Chassis of a small folding quadcopter; 200,000 a year. Datum: centreline x, tail +y, floor z = 0.
- Top cover: joint at z 30.5; 1.7 mm screws at (±26.6, −60), (±16.3, 2), (±16, 24), and at (±14.4, 46.4) under bosses ending at z 27.
- Front arms, 12 mm wide: vertical 4 mm pins, 1.7 long, at (±28.6, −43); underside z 24.5; swing 113° rearward from 34° ahead of abeam.
- Rear arms: conical pins, 4.4 mm at the root, 2.3 long, on axes through (±19.1, 37.8, 21.5) whose tops lean 13° inboard, in line with the open arm; underside z 13.7; swing 124° forward from 42° behind abeam.
- Each arm's sprung pawl (5 N, nose 2.4 mm round, 4.5 mm off the axis) must catch at both ends.
- Battery: 21.2 wide, z 15.55 to 30.35, enters from the tail to y −5.5.
- Flight board: underside z 32, screws (±14.6, −50.5) and (±14.6, −19).
- Camera bracket: face z 29.3, screws (±16, −65). Its flat cable, 6 mm wide, goes to a video board below.
- Camera: tilts from level to 90° down on 4 mm pins at y −76, z 15.7; this part closes the pins' slots in the bracket from above and stops the camera at 90°.
- Belly cover, which carries the video board (19 × 32 mm, middle at y −38.2): joint at z 14.3; 1.7 mm screws at (6.8, −59) and (0, −17.5).
- Battery plug, glued in: 8 mm wide, 5 long, 4 high, flange 10.4 wide; rear face at y −5.5, middle at z 21.4.
- Two lamp lenses, 5.4 mm, at x ±24.5, z 33.3, backs at y −67.5; each has a tab that hooks into the deck.
- Loads: 10 N sideways at 68 mm, 15 N upward at 59 mm from a pivot.

One part has to locate four pivots, the battery and the boards, so I mould it in ABS, 1.1 mm thick, parted at z 30.5. A keel 24 mm wide takes the battery with about 0.2 mm a side and 0.15 mm under it. Between the shoulders the deck drops to z 22.7, to put bearings under the front arms.

The front pins run in 4.15 mm bores. 10 N at 68 mm becomes 106 N on a stop 6.4 mm from the axis, so each open stop is a rib tied into the wall. V notches with 45° flanks catch the pawls.

The rear bearings hang outside the keel on brackets 2.7 mm thick. The keel's walls run on unbroken beside them, and three ribs under its floor tie the two sides together against landing loads. The leaning bores are cones, so they leave a straight mould.

A window in the keel's floor runs out through its front wall, so the camera's cable can be laid in from below.

The part in CadQuery (millimetres):

```python
"""Lower shell."""

import cadquery as cq
from math import atan2, cos, degrees, radians, sin, sqrt, tan


class Screw:
    def __init__(self, d, pilot, free, recess, boss):
        self.d, self.pilot, self.free, self.recess, self.boss = d, pilot, free, recess, boss


class Arm:
    def __init__(self, shaft, heading, length, fold, lean, seam, top, bottom, root_bottom, trunnion):
        self.shaft, self.heading, self.length, self.fold, self.lean = shaft, heading, length, fold, lean
        self.seam, self.top, self.bottom, self.root_bottom, self.trunnion = seam, top, bottom, root_bottom, trunnion


wall = 1.1
draft = 1.0
play = 0.15
body_screw = Screw(d=1.7, pilot=1.35, free=1.9, recess=3.6, boss=3.8)
front = Arm(shaft=(85, -81), heading=-34, length=68, fold=113, lean=0, seam=29, top=35.3, bottom=24.5,
            root_bottom=24.5, trunnion=(4, 1.7))
rear = Arm(shaft=(67, 81), heading=42, length=64.5, fold=-124, lean=13, seam=21.5, top=27.2, bottom=15.5,
           root_bottom=13.7, trunnion=(4.4, 2.3))  # the pivot leans inboard, so the arm sinks under the front one
arm_width = 12
pad_width = 12.8
open_stop_x, pivot_cone = 6.4, 15
pawl_size = (2.8, 2.4, 3.9)
pawl_track = 4.5
notch_depth = 0.7
notch_run_out = 0.3  # a front notch runs out through the rim of its bearing
seam_z, plate_z, pan_z, keel_z = 30.5, 29.3, 22.7, 14.3
crown_z = 42
waist_plan = [(21.8, -24), (21.3, 10, 400), (19.5, 39.6, 1.5), (12.2, 44.4, 1.5), (0, 45.8, 60)]
chin_plan = [(0, -87.2, 150), (17.6, -85.3, 20), (25.4, -83.6, 2), (29, -78, 2), (30.6, -64, 20), (33.9, -41, 20), (34.1, -29, 1.5), (21.7, -16.3)]
pan_y, keel_y, keel_half, deck_end_y = (-57, -15), (-64, 49.5), 12, 29.6
bracket_plan = [(9.9, 30.1), (12.8, 30.1), (15, 32.9), (26.7, 32.9, 6.4), (26.7, 41.8, 5.8), (20, keel_y[1]), (9.9, keel_y[1])]  # under a rear pivot, with the gusset behind its stop
bracket_thick, gusset_z = 2.7, 27
tail_screws, tail_ribs, tail_rib_high = [(14.4, 46.4), (-14.4, 46.4)], (34, 39, 44), 3  # they tie the rear pivots to the cover and to each other
notch_half = pad_width / 2 + 0.03
body_screws = [(x * s, y) for x, y in [(26.6, -60), (16.3, 2), (16, 24)] for s in (1, -1)]
lens_x = 24.5
lens_y = -67.5
board_y = -29
board_z = 32
board_screws = [(x, y) for y in (-21.5, 10) for x in (14.6, -14.6)]  # from the board's middle
belly_screws = [(6.8, -59), (0, -17.5)]
ribbon_half, ribbon_z = 3.3, 21  # notch in the keel for the camera's flat cable
video_size = (19, 32, 0.8)
video_y = -38.2
battery_y = (-5.5, 62)
battery_seam = 21.4
plug_size, plug_ear = (8, 5, 4), (1.2, 1.5)  # the connector's mounting flange: reach and thickness
tilt_y, tilt_z = -76, 15.7
head_high = 14.4
drum_width = 19.2
camera_pin_d = 4
friction_gap = 0.8
stop_x = 6
stop_thick = 1.2
cradle_screws = [(16, -65), (-16, -65)]


def lean(height, angle=draft):
    return abs(height) * tan(radians(angle))


def polar(r, angle, x=0.0, y=0.0):
    return x + r * cos(radians(angle)), y + r * sin(radians(angle))


def rect(x0, x1, y0, y1, r=0.0):
    return [(x0, y0, r), (x1, y0, r), (x1, y1, r), (x0, y1, r)]


def centred(width, length, r=0.0, x=0.0, y=0.0):
    return rect(x - width / 2, x + width / 2, y - length / 2, y + length / 2, r)


def flipped(corners):
    return [(-c[0], *c[1:]) for c in reversed(corners)]


def symmetric(half):
    """A whole outline from its right half."""
    return half + [c for c in flipped(half) if c[0]]


def shift(x=0.0, y=0.0, z=0.0):
    return cq.Location((x, y, z))


def turn_about(axis, angle):
    return cq.Location((0, 0, 0), axis, angle)


def spot(place, x, y, z=0.0):
    """Where a point of a placed frame lies."""
    return (place * shift(x, y, z)).toTuple()[0]


def outline(corners, z=0.0, inset=0.0):
    """The edges of a closed outline at height z through corners (x, y) or (x, y, radius), drawn inset inside them."""
    points = [cq.Vector(c[0], c[1], z) for c in corners]
    hand = 1 if sum(a.cross(b).z for a, b in zip(points, points[1:] + points[:1])) > 0 else -1
    bends = []
    for k, corner in enumerate(corners):
        a, b = (points[k] - points[k - 1]).normalized(), (points[(k + 1) % len(points)] - points[k]).normalized()
        turn = atan2(a.cross(b).z, a.dot(b))
        p = points[k] + cq.Vector(-a.y - b.y, a.x + b.x, 0) * (hand * inset / (1 + a.dot(b)))
        r = max(corner[2] - (inset if turn * hand > 0 else -inset), 0.1) if len(corner) > 2 and corner[2] else 0
        reach = r * tan(abs(turn) / 2)
        middle = p + (b - a).normalized() * (r * (1 / cos(turn / 2) - 1)) if r else None
        bends.append((p - a * reach, middle, p + b * reach))
    edges = []
    for (start, middle, end), following in zip(bends, bends[1:] + bends[:1]):
        if middle is not None:
            edges.append(cq.Edge.makeThreePointArc(start, middle, end))
        if (following[0] - end).Length > 1e-5:
            edges.append(cq.Edge.makeLine(end, following[0]))
    return edges


def corner_face(a, b):
    """The cone or cylinder between two arcs on one axis."""
    start, centre = a.startPoint(), a.arcCenter()
    axis = (start - centre).cross(a.tangentAt(0))
    section = cq.Face.makeFromWires(cq.Wire.makePolygon([start, b.startPoint(), b.arcCenter(), centre], close=True))
    wedge = cq.Solid.revolve(section, degrees(a.Length() / a.radius()), centre, centre + axis)
    return next(f for f in wedge.Faces() if f.geomType() in ("CONE", "CYLINDER"))


def stack(corners, *levels):
    """An outline extruded through levels (z, inset): drafts and chamfers."""
    rings = [outline(corners, z, inset) for z, inset in levels]
    faces = [cq.Face.makeFromWires(cq.Wire.assembleEdges(ring)) for ring in (rings[0], rings[-1])]
    for lower, upper in zip(rings, rings[1:]):
        for a, b in zip(lower, upper):
            if a.geomType() == "CIRCLE":
                faces.append(corner_face(a, b))
            else:
                faces.append(cq.Face.makeFromWires(cq.Wire.makePolygon([a.startPoint(), a.endPoint(), b.endPoint(), b.startPoint()], close=True)))
    return cq.Solid.makeSolid(cq.Shell.makeShell(faces)).fix()


def prism(corners, z0, z1, angle=draft, inset=0.0):
    """An extrusion that has its full size at z0 and narrows toward z1 by the draft."""
    return stack(corners, (z0, inset), (z1, inset + lean(z1 - z0, angle)))


def block(x0, x1, y0, y1, z0, z1):
    return cq.Solid.makeBox(abs(x1 - x0), abs(y1 - y0), abs(z1 - z0), cq.Vector(min(x0, x1), min(y0, y1), min(z0, z1)))


def turned(*profile):
    """A profile of (radius, z), revolved about Z."""
    return cq.Workplane("XZ").polyline(profile).close().revolve(360, (0, 0, 0), (0, 1, 0)).val()


def post(d, z0, z1, angle=draft):
    """A boss or a hole that has its diameter at z0 and narrows toward z1."""
    return turned((0, z0), (d / 2, z0), (d / 2 - lean(z1 - z0, angle), z1), (0, z1))


def seat(d, z0, z1, lead=0.3):
    """A straight bore that opens at z0 with a lead-in."""
    way = 1 if z1 > z0 else -1
    return turned((0, z0), (d / 2 + lead * 0.6, z0), (d / 2, z0 + way * lead), (d / 2, z1), (0, z1))


def pilot(screw, z0, z1):
    """The hole for a thread-forming screw, which enters at z0."""
    way, r, taper = (1 if z1 > z0 else -1), screw.pilot / 2, lean(z1 - z0, 0.6) / 2
    return turned((0, z0), (screw.d / 2 + 0.03, z0), (r + taper, z0 + way * 0.3), (r - taper, z1), (0, z1))


def above(z):
    return block(-150, 150, -150, 150, z, z + 150)


def below(z):
    return above(z - 150)


def side_view(corners, x0, x1):
    """An outline of (y, z), extruded along X."""
    return prism(corners, x0, x1, 0).moved(cq.Location(cq.Plane.named("YZ")))


def pair(solid):
    """A feature and its mirror image."""
    return [solid, solid.mirror("YZ")]


def group(solids, places=((0, 0),)):
    """Features, repeated at each place (x, y)."""
    return cq.Workplane().newObject([s.moved(shift(x, y)) for s in solids for x, y in places])


def arm_place(arm):
    """Where an open right arm stands."""
    x, y = polar(-arm.length, arm.heading, *arm.shaft)
    return shift(x, y) * turn_about((0, 0, 1), arm.heading)


def root_face(arm, z):
    """The place on the pivot axis, and square to it, of the root's face that passes height z at x = 0."""
    along = (z - arm.seam) * cos(radians(arm.lean))
    return shift(z=arm.seam) * turn_about((0, 1, 0), -arm.lean) * shift(z=along)


def folded(arm):
    """The turn of a right arm from open to folded, in its own frame."""
    return root_face(arm, arm.seam) * turn_about((0, 0, 1), arm.fold) * turn_about((0, 1, 0), arm.lean) * shift(z=-arm.seam)


def detent_face(arm):
    """The shell's face under the root, on which the pawl runs."""
    return root_face(arm, arm.root_bottom - play)


def front_notch(z0, z1, inset=0.0, angle=draft):
    """The room that the right front arm sweeps; its inner wall stops the folded arm, and its walls open upward by the angle."""
    far = spot(turn_about((0, 0, 1), front.fold), 40, notch_half)
    plan = [(30, -notch_half), (45, 45), (far[0], far[1]), (-lean(notch_half, 90 - front.fold / 2), -notch_half, notch_half)]
    return stack(plan, *((z, inset + (front.seam - z) * tan(radians(angle))) for z in (z0, z1))).moved(arm_place(front))


def rear_notch():
    """The opening that the right rear arm's root is lowered through; the keel's wall runs on beside it."""
    far_x, far_y, _ = spot(arm_place(rear), 20, notch_half)
    x = keel_half + lean(seam_z - rear.seam, 0.6) + 0.02
    plan = [(x, deck_end_y + 0.3), (34, deck_end_y + 0.3), (34, far_y), (far_x, far_y), (x, far_y - lean(far_x - x, rear.heading))]
    shaft = stack(plan, (8, lean(rear.seam - 8, 0.6)), (seam_z + 1, -lean(seam_z + 1 - rear.seam, 0.6)))
    return shaft.cut(below(0).moved(arm_place(rear) * detent_face(rear)))


def rear_bracket():
    """It carries the right rear arm's lower bearing; its gusset rises to the cover's tail boss."""
    pier = prism(bracket_plan, seam_z, 5, 0.7).cut(below(-bracket_thick).moved(arm_place(rear) * detent_face(rear)))
    return pier.cut(prism(rect(keel_half + 0.05, 40, 20, 60), gusset_z, seam_z, -0.6))


def open_stop(arm, z0):
    """A rib that the open arm bears on."""
    side = -1 if arm.fold > 0 else 1
    plan = rect(open_stop_x - 0.6, open_stop_x + 0.6, side * (arm_width / 2 + 0.02), side * (notch_half + 0.6))
    return stack(plan, (z0, -lean(arm.seam - z0, 0.6)), (arm.seam, 0), (min(arm.seam + 3, seam_z), 0.04)).moved(arm_place(arm))


def socket_hole(arm, way):
    d, high = arm.trunnion
    if arm.lean:
        return post(d + play + 2 * lean(0.2, pivot_cone), -0.2 * way, way * (bracket_thick + 0.1), pivot_cone)
    return seat(d + play, 0, way * (high + 0.1 if way > 0 else bracket_thick))


def notches(arm):
    """A V for the pawl at each end of the swing; its flanks slope 45 degrees."""
    r, depth = pawl_size[1] / 2, notch_depth + 0.15
    half, reach = r * sqrt(2) - r + notch_depth, pawl_size[0] / 2 + 0.12
    flanks = side_view([(-half - 0.1, 0.1), (depth - half, -depth), (half - depth, -depth), (half + 0.1, 0.1)], -3, 3)
    vee = flanks.intersect(stack(rect(-reach, reach if arm.lean else reach + notch_run_out, -3, 3), (-depth, 0), (0.1, -lean(depth, arm.lean + 2))))
    return [vee.moved(arm_place(arm) * detent_face(arm) * turn_about((0, 0, 1), angle) * shift(pawl_track)) for angle in (0, arm.fold)]


def deck_plan():
    return symmetric(chin_plan + waist_plan[1:2] + [(20.1, deck_end_y)])


def pan(inset=0.0):
    """The deck, and the deeper pan between the shoulders."""
    y0, y1 = pan_y[0] + inset, pan_y[1] - inset
    steps = [(y0, seam_z), (y0 + 0.15, pan_z + inset), (y1 - 0.15, pan_z + inset), (y1, seam_z)]
    if not inset:
        steps = [(-95, seam_z), (-95, plate_z), (y0, plate_z), *steps[1:3], (y1, plate_z), (55, plate_z), (55, seam_z)]
    return prism(deck_plan(), seam_z, pan_z - 1, inset=inset).intersect(side_view(steps, -40, 40))


def keel(inset=0.0):
    """The trough for the battery, open at the tail."""
    return prism(rect(-keel_half, keel_half, keel_y[0], keel_y[1] + 3 * inset), seam_z, keel_z + inset, 0.7, inset)


def folded_stop():
    """A rib that the folded right rear arm bears on."""
    z = rear.top - 0.8
    (xa, ya, za), (xb, yb, _) = [spot(arm_place(rear) * folded(rear), x, lean(z - rear.seam) - arm_width / 2, z) for x in (15, 17)]
    y = (ya + yb) / 2
    x = xa + (xb - xa) * (y + 0.7 - ya) / (yb - ya) - 0.02
    return stack(rect(keel_half - 0.8, x, y - 0.7, y + 0.7), (plate_z + 0.3, -lean(plate_z - za, 0.6)), (keel_z + 1, lean(za - keel_z - 1, 0.6)))


floor, pan_floor, lug_top = keel_z + wall, pan_z + wall, front.root_bottom - play
pivot, rear_face = arm_place(front), arm_place(rear) * detent_face(rear)
plug_y, plug_z = battery_y[0] - 0.02 - plug_size[1], battery_seam - plug_size[2] / 2
cheek = drum_width / 2 + friction_gap

shell = cq.Workplane(obj=pan()).union(group([keel()]))
shell = shell.union(group(pair(rear_bracket())))
shell = shell.union(group([prism(centred(2 * keel_half - 1, wall + 0.2, y=y), keel_z + 0.5, keel_z - tail_rib_high) for y in tail_ribs]))
shell = shell.cut(group([pan(wall).cut(*pair(front_notch(pan_z, seam_z + 1, -wall, -0.6))), keel(wall)]))
shell = shell.cut(group([*pair(front_notch(pan_floor, seam_z + 1)), *pair(rear_notch())]))
shell = shell.cut(group([post(body_screw.recess, gusset_z - 1.2, 5, -0.6), post(body_screw.free, gusset_z - 1.2, gusset_z, 0)], tail_screws))

# Pivot bearings, detent notches and stops
shell = shell.union(group([s for z in (pan_z - 0.4, lug_top) for s in pair(post(arm_width + 0.2, pan_floor, z).moved(pivot))]))
shell = shell.union(group([*pair(open_stop(front, pan_floor - 0.3).intersect(pan())), *pair(open_stop(rear, rear.bottom - 0.8)), *pair(folded_stop())]))
shell = shell.cut(group([*pair(socket_hole(front, -1).moved(pivot * shift(z=lug_top))), *pair(socket_hole(rear, -1).moved(rear_face))]))
shell = shell.cut(group([s for arm in (front, rear) for notch in notches(arm) for s in pair(notch)]))

# Fins beside the lamps, and slots for the lenses' tabs
fin = side_view([(-78.5, seam_z - 0.5), (-68.8, seam_z - 0.5), (-68.8, seam_z + 6.3), (-78.5, seam_z + 0.3)], 26, 31)
fin = fin.intersect(prism([(27.7, -79), (28.8, -79), (29.9, -69), (28.8, -69)], seam_z - 0.5, crown_z, 0.6))
shell = shell.union(group(pair(fin)))
shell = shell.cut(group(pair(block(lens_x - 1.25, lens_x + 1.25, lens_y - 1.25, lens_y + 0.05, plate_z, seam_z))))

# Lips inside the top cover
shell = shell.union(group([
    prism(rect(-7, 7, -84.35, -83.35), seam_z - 0.3, seam_z + 1.3),
    *pair(prism([(19.3, -8), (20.45, -8), (20.3, -2), (19.3, -2)], seam_z - 0.3, seam_z + 1.3)),
    *pair(prism([(19, 10), (20.05, 10), (19.6, 18), (18.6, 18)], seam_z - 0.3, seam_z + 1.3)),
]))

# Bosses for the board, the camera cradle and the belly cover
board_places = [(x, board_y + y) for x, y in board_screws]
shell = shell.union(group([post(body_screw.boss + 0.3, pan_floor - 0.3, board_z)], board_places))
shell = shell.cut(group([pilot(body_screw, board_z, board_z - 5.5)], board_places))
shell = shell.union(group([post(body_screw.boss, seam_z - 0.3, plate_z + 4.6)], cradle_screws))
shell = shell.cut(group([pilot(body_screw, plate_z, plate_z + 4.6)], cradle_screws))
shell = shell.union(group([post(body_screw.boss, floor - 0.3, keel_z + 4.6)], belly_screws))
shell = shell.cut(group([pilot(body_screw, keel_z, keel_z + 4.6)], belly_screws))
shell = shell.cut(group([post(body_screw.free, plate_z, seam_z, 0)], body_screws))

# The window over the video board runs out through the front wall, so the camera's flat cable is laid in from below
half, y0, y1 = video_size[0] / 2 - 0.5, video_y - video_size[1] / 2, video_y + video_size[1] / 2
shell = shell.cut(group([prism(symmetric([(ribbon_half, keel_y[0] - 1), (ribbon_half, y0, 1), (half, y0, 2), (half, y1, 2)]), keel_z, ribbon_z)]))

# Fingers that close the cradle's bearings, and the camera's downward stops
shell = shell.union(group(pair(prism(rect(cheek + 0.05, cheek + 1.35, tilt_y - camera_pin_d / 2, tilt_y + camera_pin_d / 2),
                                     plate_z + 0.3, tilt_z + camera_pin_d / 2 + 0.1, 0.6))))
shell = shell.union(group(pair(prism(rect(stop_x - 1.5, stop_x + 1.5, tilt_y - stop_thick / 2 - 2.4, tilt_y - stop_thick / 2 + 0.03),
                                     plate_z + 0.3, tilt_z + head_high / 2 + 0.9, 0.6))))

# Seat of the battery plug
half = plug_size[0] / 2
slot_x, slot_y = half + plug_ear[0] + 0.1, plug_y + plug_ear[1] + 0.05
shell = shell.union(group(pair(prism(
    [(half + 0.1, battery_y[0] + 0.05), (slot_x + 1.3, battery_y[0] + 0.05), (slot_x + 1.3, plug_y - 1.3), (half - 0.9, plug_y - 1.3), (half - 0.9, plug_y + 0.03),
     (slot_x, plug_y + 0.03), (slot_x, slot_y), (half + 0.1, slot_y)],
    floor - 0.3, plug_z + plug_size[2], 0.6))))
shell = shell.union(group([prism(rect(-half - 0.5, half + 0.5, plug_y + 1.8, plug_y + 3), floor - 0.3, plug_z)]))

result = shell
```
